Thirty-two of these are needed a year, four for each satellite mechanism. The piece joins the upright corner between the end wall and a side wall of a thin dust cover. The same piece should serve left and right corners.

The walls are 1 mm aluminium sheet and meet at 90 degrees. Each stops 3 mm short of the corner that their outer faces would make, so the corner itself is open. The piece goes on from outside. Measured from the walls' lower edge, 2 mm rivets pass through both walls at heights of 8, 35, 62 and 87 mm, all 7.3 mm from that corner. Another edge piece comes down to a level edge at 95 mm; keep a small seam below it for sealant.

Loads are light: handling in the clean room, and the cover's own mass at 20 g.

The open corner needs a cover strip that also holds the walls square. A single fold in 1.2 mm sheet does both. It is 5052-H32, like many thin sheet parts that have to bend without cracking, and close to the walls in expansion.

The inside radius of 3 mm matches the gap at the corner: the bend spans the opening, and the flats begin just where the walls do. Both legs are 10.8 mm from the inner corner, which leaves 7.8 mm of flat lap. The rivet line at 7.3 mm runs near the middle of it.

At 94.7 mm long it leaves a seam of 0.3 mm below its neighbour. Four 2.1 mm holes in each leg lie at the same heights. With equal legs, a quarter turn about the upright edge is all that separates left from right, so one drawing covers every corner. Laser cutting gives blank and holes together.

The part in CadQuery (millimetres):

```python
"""Corner angle."""

from math import radians, tan
import cadquery as cq

FRAME_H = 113
BEVEL = 25
SKIN = 1
TRIM = 1.2
EDGE_R = 3
COVER_H = FRAME_H
COVER_RUN = 36
OUT_Z = COVER_H + SKIN
OUT_END = COVER_RUN + SKIN
OUT_CREASE = SKIN * tan(radians(BEVEL / 2))
OUT_KNEE = OUT_Z - (OUT_END - OUT_CREASE) * tan(radians(BEVEL))
SEAM = 0.2  # filled with silicone from inside
SIDE_LEG = 10.8
KNEE_SETBACK = EDGE_R * tan(radians((90 - BEVEL) / 2)) + SEAM
RIVET_HOLE = 2.1
RIVET_IN = 7.3
CORNER_RIVET_ZS = (8, 35, 62, 87)

# The origin is the corner that the skins' outer faces would make.
angle = (
    cq.Workplane("XY")
    .moveTo(-SIDE_LEG, 0)
    .lineTo(-EDGE_R, 0)
    .tangentArcPoint((0, -EDGE_R), relative=False)
    .lineTo(0, -SIDE_LEG)
    .lineTo(TRIM, -SIDE_LEG)
    .lineTo(TRIM, -EDGE_R)
    .tangentArcPoint((-EDGE_R, TRIM), relative=False)
    .lineTo(-SIDE_LEG, TRIM)
    .close()
    .extrude(OUT_KNEE - KNEE_SETBACK)
)

rivet_points = [(-RIVET_IN, z) for z in CORNER_RIVET_ZS]
left_holes = (
    cq.Workplane("XZ", origin=(0, TRIM, 0))
    .pushPoints(rivet_points)
    .circle(RIVET_HOLE / 2)
    .extrude(TRIM)
)
fore_holes = (
    cq.Workplane("YZ")
    .pushPoints(rivet_points)
    .circle(RIVET_HOLE / 2)
    .extrude(TRIM)
)

result = angle.cut(left_holes).cut(fore_holes)
```
